Behind the shoulder of a robot, a turning cast housing is open at the top, and this lid closes it over a motor and a cable loop. Take x forward from the turning axis and heights from the floor. The housing's rim slopes: its height is 335 mm at x = 0 and rises 9° forward. In front, an upright face at x = 65 ends the opening. The skin to be continued lies 208 mm behind the axis and about 183 mm to each side. M5 threads stand in the rim at (−179, ±66), (−70, ±161) and (46, ±160). Foam seals, 6 mm thick on the rim and 10 mm on the upright face, want about a third of squeeze. The motor ends at 355 mm, the cables at about 375, and the lid may not pass 400. It sheds splashed coolant and carries no load. 400 a year.

With no load to carry, the lid only has to keep its curved shape and press evenly on foam. I mould it in ABS with a 3 mm wall. The mould is dear for 400 a year, but it gives skin, screw seats and feet in one piece.

Its edge stays 3.9 mm above the rim and 6.5 mm behind the upright face, so both foams are squeezed by 35 %. Six feet of 10 mm stand on the rim and set that gap, provided that the screws are pulled lightly: 0.5 N m beyond what it takes to turn them in. An M5 then pulls about 500 N, which is 17 MPa under its 8.5 mm head and 10 MPa in the foot. The 5 N m usual for an M5 in steel would give ten times that and crush the ABS, which yields near 40 MPa. The heads sit in scallops open to the top, 7 mm above the rim, with drafted walls that leave the mould freely. The holes are 5.8 mm, for scatter in shrinkage.

The scallops of the four rear screws lie wholly inside the skin. Closed all round, they would hold coolant more than 7 mm deep, over the 5 mm heads. So each has a slot outward through the skin, 6 mm wide, down to the screw's seat and open at the top, with drafted walls too. The front two scallops break through the skin by themselves.

The bosses run into the wall with 1.5 mm blends. Beside the four rear screws this makes thicker spots, which may sink slightly; I accept that.

The model, in FreeCAD:

```python
"""Turret cover."""

import math

import FreeCAD as App
import Part
from FreeCAD import Vector

DRAFT = 1.5


def outline(corners, inset=0):
    """A face in XZ through convex corners (x, z), or (x, z, radius) where they are rounded."""
    turns = []
    for a, b, c in zip(corners[-1:] + corners[:-1], corners, corners[1:] + corners[:1]):
        p, r = Vector(b[0], 0, b[1]), b[2] - inset if len(b) > 2 else 0
        u = (Vector(a[0], 0, a[1]) - p).normalize()
        v = (Vector(c[0], 0, c[1]) - p).normalize()
        half = u.getAngle(v) / 2
        inward = (u + v).normalize()
        p = p + inward * (inset / math.sin(half))
        if r:
            turns.append((p + u * (r / math.tan(half)), p + inward * (r / math.sin(half) - r), p + v * (r / math.tan(half))))
        else:
            turns.append((p,))
    edges = []
    for turn, following in zip(turns, turns[1:] + turns[:1]):
        if len(turn) > 1:
            edges.append(Part.Arc(*turn).toShape())
        edges.append(Part.LineSegment(turn[-1], following[0]).toShape())
    return Part.Face(Part.Wire(edges))


def spline(points, start, end):
    """A cubic spline through points at parameters 0, 1, 2..., with these derivatives at its ends."""
    last = len(points) - 1
    steps = [b - a for a, b in zip(points, points[1:])]
    bends = [(steps[0] - start) * 6, *((b - a) * 6 for a, b in zip(steps, steps[1:])), (end - steps[-1]) * 6]
    pivots = [2.0]
    for k in range(1, last + 1):
        bends[k] = bends[k] - bends[k - 1] * (1 / pivots[k - 1])
        pivots.append((4 if k < last else 2) - 1 / pivots[k - 1])
    bends[last] = bends[last] * (1 / pivots[last])
    for k in range(last - 1, -1, -1):
        bends[k] = (bends[k] - bends[k + 1]) * (1 / pivots[k])
    inner = [p - b * (1 / 6) for p, b in zip(points[1:-1], bends[1:-1])]
    poles = [points[0], points[0] + start * (1 / 3), *inner, points[-1] - end * (1 / 3), points[-1]]
    curve = Part.BSplineCurve()
    curve.buildFromPolesMultsKnots(poles, [4] + [1] * (last - 1) + [4], [float(k) for k in range(last + 1)], False, 3)
    return curve.toShape()


def section(z, x0, x1, y, n, slope):
    """The outline at height z: x0 to x1 long, y to each side. n: 2 an ellipse, 3 full, 6 nearly square. Both halves lean in from the middle by slope, the draft."""
    x, half, edges = (x0 + x1) / 2, (x1 - x0) / 2, []
    lean = min(slope * y, 0.6 * half)
    for high in (y, -y):
        fine = []
        for k in range(401):
            t = k * math.pi / 400
            rise = abs(math.sin(t)) ** (2 / n) if 0 < k < 400 else 0
            fine.append(Vector(x + (half - lean * rise) * math.copysign(abs(math.cos(t)) ** (2 / n), math.cos(t)), high * rise, z))
        run = [0]
        for a, b in zip(fine, fine[1:]):
            run.append(run[-1] + (b - a).Length)
        points, i = [fine[0]], 0
        for k in range(1, 12):
            s = run[-1] * k / 12
            while run[i + 1] <= s:
                i += 1
            points.append(fine[i] + (fine[i + 1] - fine[i]) * ((s - run[i]) / (run[i + 1] - run[i])))
        points.append(fine[-1])
        start, end = [Vector(-lean, way * high, 0).normalize() * (run[-1] / 12) for way in (1, -1)]
        edges.append(spline(points, start, end))
    return Part.Wire(edges)


def even(rows):
    """Rows at even steps, on curves that pass through the given ones and never overshoot them: a loft through uneven sections bulges."""
    steps = [math.hypot(b[0] - a[0], max(abs(v - u) for u, v in zip(a[1:4], b[1:4]))) for a, b in zip(rows, rows[1:])]
    rates = [[(v - u) / h for u, v in zip(a, b)] for a, b, h in zip(rows, rows[1:], steps)]
    slopes = [rates[0], *([2 * p * q / (p + q) if p * q > 0 else 0 for p, q in zip(a, b)] for a, b in zip(rates, rates[1:])), rates[-1]]
    out, count = [], min(max(round(sum(steps) / 15), 20), 40)
    for i in range(count):
        s, k = i * sum(steps) / (count - 1), 0
        while k < len(steps) - 1 and s > steps[k]:
            s, k = s - steps[k], k + 1
        t, h = s / steps[k], steps[k]
        out.append([(1 + 2 * t) * (1 - t) ** 2 * a + t * (1 - t) ** 2 * h * p + t * t * (3 - 2 * t) * b + t * t * (t - 1) * h * q for a, b, p, q in zip(rows[k], rows[k + 1], slopes[k], slopes[k + 1])])
    return out


def body(rows, wall=0, past=1):
    """A smooth solid up Z through rows (z, x0, x1, y, n). With wall: the room inside, which runs past the open ends."""
    if wall:
        inner = []
        for k, (z, x0, x1, y, n) in enumerate(rows):
            a, b = rows[max(k - 1, 0)], rows[min(k + 1, len(rows) - 1)]
            d0, d1, dy = [wall * math.hypot(1, (b[i] - a[i]) / (b[0] - a[0])) for i in (1, 2, 3)]
            inner.append((z, x0 + d0, x1 - d1, y - dy, n))
        inner[0] = (inner[0][0] - past, *inner[0][1:])
        inner[-1] = (inner[-1][0] + past, *inner[-1][1:])
        rows = inner
    rows = even(rows)
    wires = []
    for k, r in enumerate(rows):
        a, b = rows[max(k - 1, 0)], rows[min(k + 1, len(rows) - 1)]
        steep = min(math.hypot(1, max(abs(b[1] - a[1]), abs(b[2] - a[2])) / (b[0] - a[0])), 4)
        wires.append(section(*r, math.tan(math.radians(DRAFT)) * steep))
    return Part.makeLoft(wires, True, False, False, 8)


def slot(r, length, z):
    """A slot along X whose first end is centred on the Z axis."""
    return Part.Wire([
        Part.LineSegment(Vector(0, -r, z), Vector(length, -r, z)).toShape(),
        Part.Arc(Vector(length, -r, z), Vector(length + r, 0, z), Vector(length, r, z)).toShape(),
        Part.LineSegment(Vector(length, r, z), Vector(0, r, z)).toShape(),
        Part.Arc(Vector(0, r, z), Vector(-r, 0, z), Vector(0, -r, z)).toShape(),
    ])


def drafted(r, length, z, height, taper=1.2):
    """A slot that widens upward."""
    wider = r + height * math.tan(math.radians(taper))
    return Part.makeLoft([slot(r, length, z), slot(wider, length, z + height)], True, True)


BOWL = [  # height, back, front, half width, fullness
    (192, -181, 181, 181, 2), (226, -188, 190, 182, 2), (250, -195, 217, 184, 2), (274, -202, 234, 187, 2), (302, -208, 219, 189, 2.1),
    (324, -198, 200, 188, 2.1), (343, -180, 181, 178, 2.1), (360, -159, 162, 150, 2.1), (378, -134, 142, 117, 2.1), (400, -102, 118, 78, 2.1)]
CROWN = [(-230, 170), (-230, 303), (-150, 357, 300), (-55, 392, 330), (260, 392), (260, 170)]  # the top, seen from the side
CROWN_AXIS, CROWN_EDGE = (Vector(0, 0, -600), Vector(1, 0, 0)), 25
RIM_Z, RIM_SLOPE, HOOD_X = 335, 9, 65  # the seam of the black cover
COVER_SCREWS = [(x, side * y) for side in (1, -1) for x, y in ((-179, 66), (-70, 161), (46, 160))]


def crown(wall=0):
    face = outline(CROWN, wall)
    face.rotate(*CROWN_AXIS, -20)
    return face.revolve(*CROWN_AXIS, 40)


def bowl(wall=0):
    """The skin of turret and cover together, or the room inside it."""
    skin = body(BOWL, wall).common(crown(wall)).Solids[0]
    return skin.makeFillet(CROWN_EDGE - wall, [e for e in skin.Edges if e.BoundBox.ZMin > 280])


def cover_room(rim=0, hood=0):
    """All that lies above the rim and behind the hood, by these gaps."""
    corners = [*((x, RIM_Z + rim + x * math.tan(math.radians(RIM_SLOPE))) for x in (-260, HOOD_X - hood)), (HOOD_X - hood, 420), (-260, 420)]
    face = outline(corners)
    face.translate(Vector(0, 220, 0))
    return face.extrude(Vector(0, -440, 0))


COVER_WALL, COVER_SEAT, COVER_FOOT, COVER_HOLE = 3, 7, 10, 5.8  # the holes are ISO 273 coarse, for the scatter of the shrinkage
COVER_BOSS, COVER_WEB = 8.5, 4  # radius of the boss round a screw's scallop, and how far it runs on into the wall
COVER_GAPS = (3.9, 6.5)
COVER_DRAIN = 6  # width of the slot that lets coolant out of a rear screw's scallop


def cover_seats():
    """The screw seats, with X pointing outward."""
    seats = []
    for x, y in COVER_SCREWS:
        z = RIM_Z + x * math.tan(math.radians(RIM_SLOPE)) + COVER_SEAT
        seats.append(App.Placement(Vector(x, y, z), App.Rotation(Vector(0, 0, 1), math.degrees(math.atan2(y, x)))))
    return seats


def on_skin(shape, edge):
    """Whether the middle of an edge lies on the surface of a solid."""
    middle = edge.valueAt((edge.FirstParameter + edge.LastParameter) / 2)
    return shape.Shells[0].distToShape(Part.Vertex(middle))[0] < 0.01


def cover_halves():
    """The solid dome with its screw scallops, their drains and the feet under them, and the room inside."""
    feet, scallops = [], []
    for seat in cover_seats():
        foot = Part.makeCone(COVER_FOOT / 2 - 0.3, COVER_FOOT / 2, 9, Vector(0, 0, -10))
        feet.append(foot.transformed(seat.toMatrix()).common(cover_room()))
        parts = [Part.makeCylinder(COVER_HOLE / 2, 12, Vector(0, 0, -12))]
        if seat.Base.x < 0:  # the front scallops break through the skin by themselves
            parts.append(drafted(COVER_DRAIN / 2, 20, 0, 60))
        scallop = Part.makeCone(7, 8.2, 60).multiFuse(parts).removeSplitter()
        scallops.append(scallop.transformed(seat.toMatrix()))
    dome = bowl().common(cover_room(*COVER_GAPS)).multiFuse(feet)
    for scallop in scallops:
        dome = dome.cut(scallop)

    lining = bowl(COVER_WALL)
    for seat in cover_seats():
        boss = drafted(COVER_BOSS, COVER_WEB, -10, 60).transformed(seat.toMatrix())
        room = lining.cut(boss)
        seams = [e for e in room.Edges if on_skin(boss, e) and on_skin(lining, e)]
        lining = room.makeFillet(COVER_WALL / 2, seams)
    return dome, lining


dome, lining = cover_halves()
cover = dome.cut(lining)

result = cover
Part.show(result)
```
